- Leads clean air from the air cleaner's rubber elbow to the turbocharger of a 12.9 L diesel.
- Datum: the end of the turbocharger's inlet spigot, 127 mm across. Distances run along the spigot's axis.
- A straight rubber coupling of 127 mm bore joins the spigot to this part. It reaches 65 mm past the spigot's end.
- The elbow, also of 127 mm bore, begins at 500 mm. Its bend starts at 555 mm.
- Crankcase gas arrives by a 20 mm tube at 350 mm, from the engine's side and level with the axis.
- With a used filter element the suction reaches 6 kPa.
- It hangs in the two hoses and shakes with the engine, in warm air under a canopy.
- 120 a year.

The run between the two hoses is straight, so a sawn length of steel tube does the job. Rubber over the same half metre would need a heavy wall to stay open under suction.

The tube is S235, 127 mm outside like the spigot, so both ends of the coupling have the same bore. The wall is 2 mm. At 6 kPa it sees only 0.006 × 63.5 / 2 = 0.2 MPa, and it would buckle only at 2 × 210,000 / 0.91 × (2 / 125)³ = 1.9 MPa of outside pressure, 300 times as much as the suction, so suction does not decide it.

It is 525 mm long. It starts 20 mm from the spigot, so metal does not knock on metal when the parts shake, and each hose grips it over 45 mm. The far end stops at 545 mm, 10 mm before the elbow's bend.

One 16 mm hole, 330 mm from the turbocharger's end, lets the crankcase gas in. It is drilled in a jig, through one wall only. A bare hole would neither hold nor seal the gas tube: the tube is 20 mm outside, 4 mm more than the hole, so it could only butt against the round wall, and the suction would draw unfiltered dust past it into the turbocharger. So a steel stub, 20 mm outside, 16 mm bore and 40 mm long, is welded tight round the hole, its foot cut to the pipe's curve. The gas tube's designer is asked to end the tube 45 mm short of the pipe, which leaves 5 mm to the stub, and to join the two by an oil-proof hose, 20 mm bore and 75 mm long, with two clips: it grips each over 35 mm. Burrs and weld spatter are cleaned out of the bore before painting, as loose bits would fly into the turbocharger's wheel. The pipe is painted against rust.

The model, in build123d:

```python
"""Intake pipe. x runs along its axis, away from the turbocharger, whose spigot ends at x = -450; the engine's side is +y."""

from build123d import *

T = 2
COMPRESSOR_X = -570
INLET_D = 127
INTAKE_PIPE_X = (COMPRESSOR_X + 140, 95)
BLOW_BY_X = -100
BLOW_BY_HOLE = 16
BLOW_BY_STUB_D = 20
BLOW_BY_STUB_L = 40
CUT = Mode.SUBTRACT
WAY = {"x": Vector(1, 0, 0), "y": Vector(0, 1, 0), "z": Vector(0, 0, 1)}
X, Y, Z = WAY.values()


def disc(d, at=(0, 0), bore=0):
    return Pos(*at) * Face(Wire.make_circle(d / 2), [Wire.make_circle(bore / 2)] if bore else [])


def prism(sketch, axis, start, end, mode=Mode.ADD, at=Location()):
    """Extrudes a sketch, or several, along an axis. Their u, v are y, z along x; x, z along y; x, y along z."""
    plane = {"x": Plane.YZ.offset(start), "y": Plane.XZ.offset(-start), "z": Plane.XY.offset(start)}[axis]
    faces = [at * plane.location * face for face in (sketch if isinstance(sketch, list) else [sketch])]
    extrude(faces, end - start, dir=way_of(at, WAY[axis]), mode=mode)


def holes(d, places, axis, start, end, at=Location()):
    prism([disc(d, place) for place in places], axis, start, end, CUT, at)


def way_of(place, way=Z):
    return (place * Pos(way)).position - place.position


with BuildPart() as pipe:
    prism(disc(INLET_D, bore=INLET_D - 2 * T), "x", *INTAKE_PIPE_X)
    prism(disc(BLOW_BY_STUB_D, (BLOW_BY_X, 0)), "y", (INLET_D - T) / 2, INLET_D / 2 + BLOW_BY_STUB_L)  # welded on, for the gas tube's hose
    holes(BLOW_BY_HOLE, [(BLOW_BY_X, 0)], "y", 0, INLET_D)  # for the crankcase gas, through stub and wall

result = pipe.part
```
